Electronics on a freezer robot sit in a sheet-metal box that must stay at +5 °C inside while it is −30 °C outside. This piece insulates the front wall from within. Sizes in mm.

- The wall is 596 wide between the side walls. The floor's insulation is already in, with its top 17 above the box's underside.
- The box's rim, 188 above its underside, must sink 6 into the soft gasket of the lid. This piece should just meet the gasket.
- Cables enter through a plate on the wall's outside, centred 125 above the underside. Nuts for its screws stand 2 inward of the wall, at 87 to either side and 37 above and below its centre; they are 8 across.
- The edge of a mounting plate is 20 from the wall.
- Heat loss through this piece: 10 W at most.
- 60 a year.

Closed-cell foam insulates and takes up no moisture when the robot thaws. With 20 mm to the mounting plate I can use 15 mm and keep a 5 mm gap.

The sheet is 596 mm wide, the full wall, so it also closes the corner seams. Its height is 188 − 6 − 17 = 165 mm, which brings its top edge to the gasket.

The window is 188 × 88 mm, centred 108 mm above the lower edge. That clears the nuts by 3 mm all round and leaves a 13 mm strip of foam above, enough to keep the frame in one piece while it is glued in.

What remains is 0.082 m². At 0.04 W/m K and 35 K it loses 0.082 × 0.04/0.015 × 35 = 7.6 W. The sheet is cut by laser, which needs no die for 60 pieces a year.

CAD program (CadQuery, mm):

```python
"""Front liner. z = 0 is its lower edge, 17 above the box's underside; x = 0 is the middle of its thickness."""

import cadquery as cq

BOX = (440, 600, 188)
BOX_T = 2
FOAM = 15
LID_SQUEEZE = 6
ENTRY_PLATE = (84, 184, 6)
ENTRY_Z = 125

LINER_W = BOX[1] - 2 * BOX_T
LINER_H = BOX[2] - LID_SQUEEZE - BOX_T - FOAM

middle = ENTRY_Z - BOX_T - FOAM

window = (
    cq.Workplane("XY")
    .box(FOAM, ENTRY_PLATE[1] + 4, ENTRY_PLATE[0] + 4)
    .edges("|X")
    .fillet(4)
    .translate((0, 0, middle))
)

liner = (
    cq.Workplane("XY")
    .box(FOAM, LINER_W, LINER_H, centered=(True, True, False))
    .cut(window)
)

result = liner
```
